- The underside of a display figure's left foot. Datum: the floor under the foot's middle; front is −y.
- Housing above: 218 mm square, 20 mm corners, 3 mm wall, lower edge at 12 mm height. Inside, a wall of 12.5 mm outer radius goes round each roller, down to the same height.
- Inside lies a steel ballast plate, 190 × 200 × 15 mm (200 front to back), 20 mm corners, its underside at 9 mm. The leg stands on it.
- Four rubber pads, Ø20 × 4 mm, at x ±88, y ±99.
- Four 4.2 mm screws at x ±76, y ±76 pass up through base and plate. Their heads, Ø8 × 3.5 mm, bear at 6 mm.
- Four M6 heads, Ø10.5 × 3.3 mm, bear on the plate's underside, 22.5 mm from the ankle axis at x −30, y 12, on the diagonals turned by 4° anticlockwise, seen from above. They are reached from below.
- Two Ø18 mm rollers stand at x ±103, y −103, at 12 mm height, each on a 2.9 mm tapping screw entering 7 mm.
- Load: the figure's 180 N, all on one edge as it tips.
- Two a year.

The base is a tray with pockets, a lip and many holes, needed twice a year, so it is printed in nylon powder.

The sole is 5 mm thick under the ballast and fills the height between pads and plate. The plate's corners reach over the inner part of each pad, so the 180 N mostly squeezes the sole and hardly bends it. Round the pocket, 0.8 mm larger than the plate, the rim is 8 mm thick, and each pad's centre lies under its solid corner.

A lip 3 mm high locates the housing with 1.2 mm of room across, enough for two painted prints. Round each roller it is cut back to 13 mm radius, 0.5 mm clear of the housing's wall there.

The foot screws' heads sit in recesses 2 mm deep and stay 2.5 mm off the floor. Ø12 mm holes hide the M6 heads entirely and let a key in.

The rollers reach past the square, so two ears of 9.5 mm radius carry them, blended in by 4 mm. The 8 mm thickness takes the 7 mm of screw.

CAD program (CadQuery, mm):

```python
"""Handle foot base."""

from math import cos, hypot, radians, sin
import cadquery as cq

TOE_IN = 4
FOOT_WALL = 3
PILOT_D = 2.3
M4_CLEAR = 4.5
SHELL_GAP = 1.2
FOOT_W = 218
FOOT_CORNER = 20
FOOT_H = 52
FOOT_SEAM_Z = 12
LEG_IN = 30
LEG_BACK = 12
PAD_T = 4
SOLE_T = 5
SOLE_RECESS = 2
BALLAST = (190, 200)
BALLAST_CORNER = 20
FOOT_SCREW_XY = 76
BALLAST_Z = PAD_T + SOLE_T
ANKLE_SCREW_R = 22.5
ROLLER_D = 18
ROLLERS = [(-103, -103), (103, -103)]
EAR_BLEND = 4


def around(radius, angles):
    """Points on a circle or an oval, by their angle from the front."""
    a, b = radius if isinstance(radius, tuple) else (radius, radius)
    return [(a * sin(radians(t)), -b * cos(radians(t))) for t in angles]


def corners_of(half_x, half_y):
    return [(x, y) for x in (-half_x, half_x) for y in (-half_y, half_y)]


def rounded_block(width, depth, corner, z, height):
    return (
        cq.Workplane("XY", origin=(0, 0, z))
        .rect(width, depth)
        .extrude(height)
        .edges("|Z")
        .fillet(corner)
    )


def pegs(places, z, diameter, height):
    return (
        cq.Workplane("XY", origin=(0, 0, z))
        .pushPoints(places)
        .circle(diameter / 2)
        .extrude(height)
    )


def in_ear_corner(edge):
    c = edge.Center()
    on_ear = any(abs(hypot(c.x - x, c.y - y) - ROLLER_D / 2 - 0.5) < 0.01 for x, y in ROLLERS)
    return on_ear and max(abs(c.x), abs(c.y)) < FOOT_W / 2


BALLAST_HOLES = [(LEG_IN + x, LEG_BACK + y) for x, y in around(ANKLE_SCREW_R, [t - TOE_IN for t in (-135, -45, 45, 135)])]
FOOT_SCREWS = corners_of(FOOT_SCREW_XY, FOOT_SCREW_XY)

base = (
    rounded_block(FOOT_W, FOOT_W, FOOT_CORNER, PAD_T, FOOT_SEAM_Z - PAD_T)
    .union(pegs(ROLLERS, PAD_T, ROLLER_D + 1, FOOT_SEAM_Z - PAD_T))  # ears for the rollers
    .edges("|Z")
    .filter(in_ear_corner)
    .fillet(EAR_BLEND)
)

# lip that locates the housing
lip_w = FOOT_W - 2 * FOOT_WALL - SHELL_GAP
lip = rounded_block(lip_w, lip_w, FOOT_CORNER - FOOT_WALL, FOOT_SEAM_Z, FOOT_WALL).cut(
    pegs(ROLLERS, FOOT_SEAM_Z, ROLLER_D + 8, FOOT_WALL)
)

result = (
    base.union(lip)
    # pocket for the ballast, in a solid rim that carries the pads
    .cut(rounded_block(BALLAST[0] + 0.8, BALLAST[1] + 0.8, BALLAST_CORNER, BALLAST_Z, FOOT_H))
    .cut(pegs(FOOT_SCREWS, PAD_T, 9, SOLE_RECESS))  # keeps the screw heads off the floor
    .cut(pegs(FOOT_SCREWS, PAD_T, M4_CLEAR + 0.3, SOLE_T))
    .cut(pegs([(-x, y) for x, y in BALLAST_HOLES], PAD_T, 12, SOLE_T))  # the ankle screws are reached from below
    .cut(pegs(ROLLERS, PAD_T, PILOT_D, FOOT_SEAM_Z))
)
```
